Design the pivot for the lifting linkage of a mist collector's filter cartridges. Each pivot joins two 5 mm steel plates that lie 1 mm apart, through holes of 12.2 mm, and must let them turn by about 92 degrees. The far side can be reached, and the joint must come apart for service. The worst load comes when an oil-soaked cartridge of 64 kg is drawn right out on the arms: it levers about 2 kN onto a pivot, across the gap. Movement is by hand, a few times a year, in oil mist. There are twelve in each collector, so 960 a year.

Nearly a thousand small round parts a year suit bar turning, so I choose free-cutting 11SMnPb30, then tumble and zinc plate it.

The shank is 12 mm, which leaves 0.2 mm in the holes. A load of 2 kN over its 113 mm² is 18 N/mm² in shear, and on a 5 mm plate it bears with 33 N/mm². Taken over the full 6 mm between the plates' middles, bending gives 2,000 x 6 / 170 = 71 N/mm².

A head 18 mm across and 3 thick holds one side. On the other, a 9 mm groove takes an E-clip. The two plates and their gap measure 11 mm, and the groove starts at 11.5, so the joint turns freely. Another 3.7 mm of shank beyond the groove backs the clip. The end is chamfered by 1 mm to find the holes.

The part in build123d (millimetres):

```python
"""Pivot pin."""

from build123d import *

PLATE = 5
CHAMFER = 1
BAY_W = 800
LENGTH = 3 * BAY_W
BAR_X = 180
ARM_X = 186
ROD_D = 12
CLIP_GROOVE = 9
PIN_HEAD_D, PIN_HEAD_H, PIN_TIP, GROOVE_W = 18, 3, 5, 1.3
PIN_GRIP = ARM_X - BAR_X + PLATE + 0.5
UP = (Align.CENTER, Align.CENTER, Align.MIN)
DOWN = (Align.CENTER, Align.CENTER, Align.MAX)


def holes(places, d, plane=Plane.XY, depth=LENGTH):
    """Holes square to the plane, to that depth on either side of it."""
    with Locations(plane), Locations(*places):
        Cylinder(d / 2, 2 * depth, mode=Mode.SUBTRACT)


def ring(d, bore, height, bolts=(), bolt_d=0):
    with BuildPart() as part:
        with BuildSketch():
            Circle(d / 2)
            Circle(bore / 2, mode=Mode.SUBTRACT)
        extrude(amount=height)
        if bolts:
            holes(bolts, bolt_d)
    return part.part


with BuildPart() as pin:
    Cylinder(PIN_HEAD_D / 2, PIN_HEAD_H, align=UP)
    Cylinder(ROD_D / 2, PIN_GRIP + PIN_TIP, align=DOWN)
    ends = pin.edges().filter_by(GeomType.CIRCLE).sort_by(Axis.Z)
    chamfer([ends[0], ends[-1]], CHAMFER)
    with Locations((0, 0, -PIN_GRIP - GROOVE_W)):
        add(ring(ROD_D + 2, CLIP_GROOVE, GROOVE_W), mode=Mode.SUBTRACT)  # for an E-clip DIN 6799 9

result = pin.part
```
